- Joins a gearbox to an extruder's feed screw and keeps the melt's thrust off the gearbox.
- Datum: the housing shoulder that stops the thrust bearing; positive up, toward the gearbox.
- Gearbox shaft: 20 mm, comes down to 26, key 6 x 6 x 32 centred at 46. The gearbox's housing begins at 72.
- Feed screw: 20 mm shank up to 22, key 6 x 6 x 32 centred at 3, shoulder 25 across at -18. It must come out downward after one screw is loosened through a hole at 17.
- Thrust bearing: 35 x 52 x 12, from -12 to 0. Radial bearing: 35 x 47 x 7, from 48 to 55; its outer ring rests on a shoulder below it.
- Housing bore between the bearings: 38 at its narrowest.
- Peak torque 80 N m; thrust 9.4 kN upward.
- 60 a year.

One sleeve does three jobs: it turns the screw, takes its thrust and runs in both bearings. It is 80 mm long, from -18 to 62, with a reamed 20 mm bore for both shafts and one broached keyway right through.

The screw's shoulder pushes on the lower end. A collar 48 across and 6 thick passes the force to the thrust bearing. At 9.4 kN the shoulder's contact, less the keyway, sees 71 MPa and the collar 14 MPa in shear. Each key presses with 80 / 0.01 = 8,000 N on about 65 mm², or 123 MPa, so the steel is 42CrMo4.

Above the collar the outside is 35.015 mm, a light press for the bearings. A circlip groove over the radial bearing keeps the sleeve from dropping. The M5 set screw at 17 grips the shank and lets it go for service.

The model, in CadQuery:

```python
"""Coupling. z = 0 lies 66 above the brief's datum, which is at z = -66 here."""

from math import cos, radians, sin
import cadquery as cq

BEARING_FIT = 0.015
SCREW_D = 20
KEYS = {14: (5, 3), 16: (5, 3), 19: (6, 3.5), 20: (6, 3.5), 22: (6, 3.5)}  # DIN 6885: width and depth in the shaft


def polar(r, angle):
    return r * cos(radians(angle)), r * sin(radians(angle))


def radial(r, angle, z=0):
    """A plane that looks away from the z axis."""
    (x, y), (c, s) = polar(r, angle), polar(1, angle)
    return cq.Plane(origin=(x, y, z), xDir=(-s, c, 0), normal=(c, s, 0))


def keyway_top(shaft):
    return shaft / 2 + KEYS[shaft][0] - KEYS[shaft][1] + 0.3


THRUST, RADIAL = (35, 52, 12), (35, 47, 7)  # 51107 and 61807
THRUST_Z, RADIAL_Z, COUPLING_END = -78, -18, -84
SET_SCREW_Z = -49  # a hex key reaches it through the hole in the housing, and frees the feed screw to come out downward
COUPLING = [(SCREW_D + 1, COUPLING_END), (48, COUPLING_END), (48, THRUST_Z), (THRUST[0] + BEARING_FIT, THRUST_Z), (THRUST[0] + BEARING_FIT, -5), (THRUST[0] - 1, -4), (SCREW_D + 1, -4), (SCREW_D, -4.5), (SCREW_D, COUPLING_END + 0.5)]
CIRCLIP_GROOVE = (33, RADIAL_Z + RADIAL[2], 1.6)  # DIN 471: diameter, place, width
COUPLING_SET_SCREW = (5, 8.5)  # diameter, depth

coupling = (
    cq.Workplane("XZ")
    .polyline([(d / 2, z) for d, z in COUPLING])
    .close()
    .revolve(360, (0, 0), (0, 1))
)

groove_d, groove_z, groove_width = CIRCLIP_GROOVE
groove = (
    cq.Workplane("XY", origin=(0, 0, groove_z))
    .circle(60 / 2)
    .circle(groove_d / 2)
    .extrude(groove_width)
)

hub_keyway = cq.Workplane("XY", origin=(0, 0, COUPLING_END)).box(
    keyway_top(SCREW_D), KEYS[SCREW_D][0], -COUPLING_END, centered=(False, True, False)
)

screw_d, screw_depth = COUPLING_SET_SCREW
set_screw_hole = (
    cq.Workplane(radial(THRUST[0] / 2, 120, SET_SCREW_Z))
    .circle(screw_d / 2)
    .extrude(-screw_depth)
)

result = coupling.cut(groove).cut(hub_keyway).cut(set_screw_hole)
```
